Inside a robot's forearm a steel tube, 15.01 mm outside and 9 mm inside, brings the drive of the tilting wrist, and this gear at its front end hands it on while a separate 8 mm rod turns freely through its middle. Measured from the gear's front face, the mating gear (33 teeth of module 1, 8 mm wide, 26.5 mm away) lies at 0 to 8 mm, a 20 x 32 x 7 mm ball bearing at 19 to 26, the tube begins at 24 and its next bearing at 37; the rod needs two needle bearings, 12 mm outside and 10 mm long, as near the front as they will go. Peak torque is 4.5 N m in grease, for 2,000 robots a year.

The gear is also a coupling and a bearing housing, so it becomes a stepped sleeve 37 mm long. Twenty teeth of module 1 leave 2.75 mm between tooth root and the 12 mm needle bore. The needle bearings can therefore sit right under the teeth and behind them, which supports the rod close to its own gear.

Behind the teeth the neck drops to 17 mm, below the 17.5 mm root, and is 9 mm long, so a hob of up to 40 mm diameter runs out freely; one of 50 mm would nick the collar that follows. A collar of 21.8 mm then stops the ball bearing, whose seat is ground to 20.01 mm.

The tube enters the rear bore for 13 mm with 0.03 mm of interference. At a friction of 0.12 that carries over 30 N m against 4.5, so no pin is needed. The sleeve ends against the tube's next bearing. It is turned from 16MnCr5 bar, hobbed and case-hardened; bores and bearing seat are ground afterwards.

CAD program (CadQuery, mm):

```python
"""Tube gear."""

import math
import cadquery as cq


def polar(radius, angle):
    return radius * math.cos(math.radians(angle)), radius * math.sin(math.radians(angle))


LEAD_IN = 0.5
SNUG = 0.02
BALL_FIT = 0.01
WRIST_PLAY = 0.02
MODULE, TEETH, GEAR_WIDTH = 1, 20, 8
TUBE_GEAR_AT, GEAR_BEARING_AT, TUBE_BEARING_AT = 130, 149, 167
DRIVE_TUBE = (15, 9, 154, 521)

rim = MODULE * (TEETH + 2) / 2 - 2.5 * MODULE
collar = 21.8 / 2
journal = (20 + BALL_FIT) / 2
seat = (12 - SNUG) / 2
socket = (DRIVE_TUBE[0] - SNUG) / 2
shoulder = GEAR_BEARING_AT - TUBE_GEAR_AT
step_level = DRIVE_TUBE[2] - TUBE_GEAR_AT
end = TUBE_BEARING_AT - TUBE_GEAR_AT


def flank(module, count, thinner):
    """Root radius, and (radius, half angle of the tooth) along an involute flank: three points for one arc."""
    pressure, pitch = math.radians(20), module * count / 2
    base, root, top = pitch * math.cos(pressure), pitch - 1.25 * module, pitch + module
    involute = lambda r: math.tan(math.acos(base / r)) - math.acos(base / r)
    half = (module * math.pi / 2 - thinner) / (2 * pitch) + involute(pitch)
    return root, [(r, math.degrees(half - involute(r))) for r in (base + share * (top - base) for share in (0, 0.42, 1))]


def toothed_outline(plane):
    """The outline of the spur teeth; a tooth stands on +x."""
    root, side = flank(MODULE, TEETH, WRIST_PLAY)
    (foot, wide), (middle, half), (top, narrow) = side
    for k in range(TEETH):
        a = k * 360 / TEETH
        start = polar(root, a - wide)
        plane = plane.lineTo(*start) if k else plane.moveTo(*start)
        plane = (
            plane.lineTo(*polar(foot, a - wide))
            .threePointArc(polar(middle, a - half), polar(top, a - narrow))
            .lineTo(*polar(top, a + narrow))
            .threePointArc(polar(middle, a + half), polar(foot, a + wide))
            .lineTo(*polar(root, a + wide))
        )
    return plane.close()


blank = (
    cq.Workplane("XZ")
    .polyline([
        # outside
        (rim - LEAD_IN, 0),
        (rim, LEAD_IN),
        (rim, 17),
        (collar - LEAD_IN, 17),
        (collar, 17 + LEAD_IN),
        (collar, shoulder),
        (journal, shoulder),
        (journal, end - LEAD_IN),
        (journal - LEAD_IN, end),
        # bore
        (socket + LEAD_IN, end),
        (socket, end - LEAD_IN),
        (socket, step_level),
        (seat + LEAD_IN, step_level),
        (seat, step_level - LEAD_IN),
        (seat, LEAD_IN),
        (seat + LEAD_IN, 0),
    ])
    .close()
    .revolve(360, (0, 0), (0, 1))
)

teeth = toothed_outline(cq.Workplane("XY")).circle(rim - 2 * LEAD_IN).extrude(GEAR_WIDTH)

result = blank.union(teeth, clean=False)
```
